Six of these hold a cable-chain tray along the outside of a slide's base. Measure x outward from the base's side wall and z up from its underside, which rests on a flat beam.

1. Wall: two M4 threads, 22 apart, at z = 17.5
2. Tray: its underside at z = 5, reaching from x = 7 to 73; two M3 screws come down through it at x = 16, 22 apart, with 3.5 mm of shank below the tray's floor
3. Chain's middle: x = 45.5
4. Screw heads on the wall must stay inside x = 7
5. Load: 10 N of tray, chain and cable at the chain's middle, taken threefold for shocks
6. Quantity: 1,800 a year

An angle folded from 3 mm S355 is enough: laser cut, one bend, tapped in a jig and powder coated with the M3 threads plugged. The shocked load of 30 N at 45.5 mm gives 1.4 N·m. Through the wall screws' holes the section is 31 × 3, or 46 mm³, so about 30 MPa.

The thickness comes from the screws instead. The tray's M3 screws thread straight into the arm, and 3 mm gives them six turns, so nobody has to hold a nut above the beam. On the wall, 3 mm of plate and a 2.2 mm button head reach x = 5.2, clear of the tray.

The arm's top is at z = 5 and its underside at 2, which keeps it off the beam. It is 48 long, just past the chain's middle, so the chain's weight does not tip the tray over its edge. The upright is 24 high, with its screws 15.5 above the underside.

The part in FreeCAD (millimetres):

```python
"""Tray bracket. x runs outward from the base's side wall, z up from the arm's underside, which lies 2 above the base's.
TRAY_X alone is measured from the middle of the base."""

import FreeCAD as App
import Part
from FreeCAD import Vector

SIDES = (-1, 1)
CLEARANCE = {3: 3.4, 4: 4.5, 5: 5.5, 6: 6.6, 8: 9}  # ISO 273, medium
BASE_W = 130
SHEET_CORNER = 2
TRAY_X = 72
TRAY_Z = 5
TRAY_SCREW_X = 9
ARM_T = 3
ARM_W = 40
ARM_L = 48
ARM_H = 24
ARM_PITCH = 22
ARM_Z, ARM_SCREW_Z = TRAY_Z - ARM_T, 17.5  # above the base's underside: the arm's underside, and the two M4 threads in the base's wall
ARM_HOLES = [s * ARM_PITCH / 2 for s in SIDES]


def edges_at(shape, *centres):
    """The edges of a shape whose middles lie at the given points."""
    return [e for e in shape.Edges if any(e.CenterOfMass.distanceToPoint(c) < 1e-4 for c in centres)]


section = [(0, ARM_H), (0, 0), (ARM_L, 0), (ARM_L, ARM_T), (ARM_T, ARM_T), (ARM_T, ARM_H), (0, ARM_H)]
profile = Part.Face(Part.makePolygon([Vector(x, -ARM_W / 2, z) for x, z in section]))
bracket = profile.extrude(Vector(0, ARM_W, 0))

# the bend, inside and outside
bracket = bracket.makeFillet(ARM_T, edges_at(bracket, Vector(ARM_T, 0, ARM_T)))
bracket = bracket.makeFillet(2 * ARM_T, edges_at(bracket, Vector(0, 0, 0)))

# the sheet's free corners
corners = [Vector(ARM_T / 2, s * ARM_W / 2, ARM_H) for s in SIDES] + [Vector(ARM_L, s * ARM_W / 2, ARM_T / 2) for s in SIDES]
bracket = bracket.makeFillet(SHEET_CORNER, edges_at(bracket, *corners))

holes = []
for y in ARM_HOLES:
    holes.append(Part.makeCylinder(3 / 2, ARM_T + 2, Vector(TRAY_X + TRAY_SCREW_X - BASE_W / 2, y, -1)))
    holes.append(Part.makeCylinder(CLEARANCE[4] / 2, ARM_T + 2, Vector(-1, y, ARM_SCREW_Z - ARM_Z), Vector(1, 0, 0)))

result = bracket.cut(holes)
Part.show(result)
```
